In the base of a desktop robot, two bars tie the side walls together and carry two linear table units. Design the bar; both are the same, so 2,400 are needed a year.

Take the middle of its upper face as datum, with x along the bar.

- The side walls' inner faces are 668 mm apart. Each wall is 10 mm thick and has two holes for countersunk M6 x 20 screws, 20 mm apart, 10 mm below the datum.
- The table units rest on top, fixed by M5 x 16 screws through 6 mm webs at x = -194, -131, 122 and 185 mm, on the centre line.
- A cable duct hangs below from one M3 screw at x = 256 mm.
- Each unit's table, work and screwdriver press down with up to 120 N, around x = ±158 mm.
- Sag at the units: 0.5 mm at most, because a sensor above judges screw depth; the control is taught the steady part.
- Indoor use.

Sag decides the section. Two loads of 120 N, each 176 mm from an end, bend a bar 40 mm wide and 20 mm high by about 0.44 mm, even if its ends count as free to turn. That is inside the 0.5 mm limit with little to spare; stress is only 8 MPa.

The bar is therefore plain 40 x 20 mm flat stock in 6061-T6, which needs no shaping along its length. Its ends are milled, since the 668 mm length sets the distance between the side walls.

Each end has two M6 threads 12 mm deep; the screws enter 10 mm. The four M5 threads on top are also 12 mm deep for 10 mm of screw. One M3 thread below takes the duct.

CAD program (CadQuery, mm):

```python
"""Cross bar."""

import cadquery as cq

SIDES = (-1, 1)

PITCH = {3: 0.5, 4: 0.7, 5: 0.8, 6: 1, 8: 1.25}
HALF = 344
SIDE_WALL = 10
INSIDE = HALF - SIDE_WALL
BAR_W, BAR_H = 40, 20
Y_UNIT_X = 158
CHANNEL_SCREW_X = (-36, 27)
SWITCH_TRUNK_X = 256


def tapped(body, plane, points, thread, depth):
    """Blind threads, drilled three pitches deeper."""
    drill = round(thread - PITCH[thread], 1)
    face = cq.Workplane(plane)
    body = body.copyWorkplane(face).pushPoints(points).hole(drill, depth + 3 * PITCH[thread])
    return body.copyWorkplane(face).pushPoints(points).hole(thread, depth)


top = cq.Plane.XY()
underside = cq.Plane(origin=(0, 0, -BAR_H), xDir=(1, 0, 0), normal=(0, 0, -1))

bar = cq.Workplane("XY").box(2 * INSIDE, BAR_W, BAR_H).translate((0, 0, -BAR_H / 2))
for s in SIDES:
    end = cq.Plane(origin=(s * INSIDE, 0, -BAR_H / 2), xDir=(0, 1, 0), normal=(s, 0, 0))
    bar = tapped(bar, end, [(-BAR_W / 4, 0), (BAR_W / 4, 0)], 6, 12)
    bar = tapped(bar, top, [(s * Y_UNIT_X + x, 0) for x in CHANNEL_SCREW_X], 5, 12)
bar = tapped(bar, underside, [(SWITCH_TRUNK_X, 0)], 3, 8)

result = bar
```
